The tail of a wheel motor sticks out at the front of a robot's leg and needs a guard against mud, rain and crop. Mechanics remove it to reach the brake release for towing.

Datum: the leg's front mounting faces (y = 0, forward positive), on the leg's centre line, at motor-axis height.
- Mounting: M4 threads at x = ±102, z = -59 and +45.
- Motor: brake 76 mm across out to y = 35; encoder 64 mm across out to y = 63. The release lever reaches x = 64, on the left in some legs and the right in others. The whole motor is IP65. To tension the chain it slides on a slant from this place, up to 1 mm forward and 2 mm down, or 5 mm back and 9 mm up.
- The leg's top plate ends at y = 0, z = 65 to 75.
- A chain cover starts 112 mm from the centre line, on one side.
- The steering head's underside is at z = 95; the tyre reaches z = -123 below.

Make 120 a year, one design for all legs.

A light box with an open back is all this needs. I make it from 2 mm aluminium 5052, laser-cut and folded from one blank, with the corners welded and dressed. A moulded cover would need a tool that 120 a year don't repay.

The box is 156 mm wide outside, so the brake lever has 12 mm of air on whichever side it lies. The shape is symmetrical, and one cover fits every leg. Its front stands at y = 73, which leaves 8 mm ahead of the encoder, or 7 mm with the motor slid fully forward. The top slopes down to the front face, and clears the encoder by 5 mm with the motor slid fully up.

Two wings turn outward at the back and lie on the mounting faces. They end 111.5 mm from the centre line, just short of the chain cover. Four 4.5 mm holes take the M4 screws, so the brake release is four screws away.

The roof comes up level with the leg's top plate, 24 mm lower than the steering head's underside, and the floor stays about 40 mm above the tyre. The roof's back edge stops 2 mm ahead of the plate; rain can drip through that slit onto the brake, which is sealed to IP65 and stands it.

The model, in build123d:

```python
"""Nose cover. x = 0 is the leg's centre line. y is measured from the steering axis, 125 behind the mounting faces,
and z from the ground, 675 below the motor's axis."""

import math
from build123d import *

SKIN, SEAM_GAP = 2, 0.2  # covers and boxes; the gap of a corner weld
CLEAR = {3: 3.4, 4: 4.5, 5: 5.5, 6: 6.6, 8: 9, 10: 11, 12: 13.5}
CROWN_Z, CROWN_W = 740, 223
FORK = [(125, CROWN_Z), (125, 588), (58, 470), (58, 252), (38, 232)]  # front edge, downward
COVER_TOP = 746
NOSE_W, NOSE_Y, NOSE_Z, NOSE_SCREWS = 156, (168, 198), (591, 709), [(sx * 102, z) for sx in (-1, 1) for z in (616, 720)]
UP = (0, 0, 1)
OUT = (1, 0, 0)
AHEAD = (0, 1, 0)
SIDES = (-1, 1)


def spot(x, y, z, way=UP, x_way=None):
    """A place whose z axis points along way."""
    return Plane((x, y, z), x_way or (OUT if abs(way[0]) < 0.5 else AHEAD), way).location


def outline(points, plane=Plane.XY, radius=0):
    with BuildSketch(plane) as sketch:
        with BuildLine():
            Polyline(*points, close=True)
        make_face()
        if radius:
            fillet(sketch.vertices(), radius)
    return sketch.sketch


def holes(d, points, way=UP, length=40):
    """Holes along way, each centred on its point."""
    with Locations(*[spot(*(*p, 0)[:3], way) for p in points]):
        Cylinder(d / 2, length, mode=Mode.SUBTRACT)


def shifted(points, by):
    """A counter-clockwise outline with each edge moved inward by its own distance."""
    points, out = [Vector(*p) for p in points], []
    for k, p in enumerate(points):
        a, b = (p - points[k - 1]).normalized(), (points[(k + 1) % len(points)] - p).normalized()
        q = p + (b * by[k - 1] - a * by[k]) / a.cross(b).Z
        out.append((q.X, q.Y))
    return out


def normal(facet):
    return sum((a.cross(b) for a, b in zip(facet, facet[1:] + facet[:1])), Vector()).normalized()


def shared_edge(one, other):
    """The numbers of the edges along which two facets meet, and whether these run the same way."""
    for i, (a, b) in enumerate(zip(one, one[1:] + one[:1])):
        way = (b - a).normalized()
        for j, (c, d) in enumerate(zip(other, other[1:] + other[:1])):
            s, t = (c - a).dot(way), (d - a).dot(way)
            if (c - a).cross(way).length + (d - a).cross(way).length < 0.01 and min(max(s, t), (b - a).length) - max(min(s, t), 0) > 1:
                return i, j, t > s


def folded(facets, t, outside, welded_to=(), radius=None):
    """Sheet of thickness t, folded with an inside radius of t unless one is given. facets: the flats of its outer face, drawn to sharp corners; the first
    looks toward outside, and each other is bent from the first one that it meets. Where they meet otherwise, they stop short for a corner weld."""
    count, radius, flats = len(facets), radius or t, [[Vector(*p) for p in facet] for facet in [*facets, *welded_to]]
    if normal(flats[0]).dot(Vector(outside)) < 0:
        flats[0].reverse()
    short, bends = [[0] * len(flat) for flat in flats], []
    for k, flat in enumerate(flats[1:], 1):
        met = [m for m in range(k) if shared_edge(flats[m], flat)]
        if shared_edge(flats[met[0]], flat)[2]:
            flat.reverse()
        for m in met:
            i, j, _ = shared_edge(flats[m], flat)
            way, n = (flats[m][(i + 1) % len(flats[m])] - flats[m][i]).normalized(), normal(flats[m])
            angle, convex = n.get_angle(normal(flat)), normal(flat).dot(way.cross(n)) > 0
            back = t * math.tan(math.radians(angle / 2))
            if m == met[0] and k < count:
                back *= (radius + t * convex) / t
                bends.append((m, i, k, j, way, n, angle, convex))
            else:
                back += SEAM_GAP / 2
            short[m][i], short[k][j] = max(short[m][i], back), max(short[k][j], back)
    with BuildPart() as part:
        for k in range(count):
            plane = Plane(flats[k][0], flats[k][1] - flats[k][0], normal(flats[k]))
            points = shifted([tuple(plane.to_local_coords(p))[:2] for p in flats[k]], short[k])
            flats[k] = [plane.from_local_coords(p) for p in points]
            extrude(outline(points, plane), t, dir=-plane.z_dir)
        for m, i, k, j, way, n, angle, convex in bends:
            a = flats[m][i]
            ends = [sorted((flat[e % len(flat)] - a).dot(way) for e in (first, first + 1)) for flat, first in ((flats[m], i), (flats[k], j))]
            start, end = max(ends[0][0], ends[1][0]), min(ends[0][1], ends[1][1])
            edge = outline([(start, 0), (end, 0), (end, t), (start, t)], Plane(a, way, -way.cross(n)))
            revolve(edge, Axis(a - n * (radius + t), way) if convex else Axis(a + n * radius, -way), angle)
    return part.part


def strip(path, x0, x1):
    """The facets of a strip that follows a path of (y, z) points, between two values of x."""
    return [[(x0, *a), (x1, *a), (x1, *b), (x0, *b)] for a, b in zip(path, path[1:])]


x, wing, back, (ridge, front), (low, eave), top = NOSE_W / 2, CROWN_W / 2, FORK[0][0] + SKIN, NOSE_Y, NOSE_Z, COVER_TOP
path = [(back, top), (ridge, top), (front, eave), (front, low), (back, low)]
roof, slope, face, floor = strip(path, -x, x)
sides = [[(s * x, y, z) for y, z in path] for s in SIDES]
wings = [[(s * x, back, low + 9), (s * wing, back, low + 9), (s * wing, back, top - 4), (s * x, back, top - 4)] for s in SIDES]
with BuildPart() as part:
    add(folded([face, slope, roof, floor, *sides, *wings], SKIN, AHEAD))
    holes(CLEAR[4], [(x, back, z) for x, z in NOSE_SCREWS], AHEAD, 10)

result = part.part
```
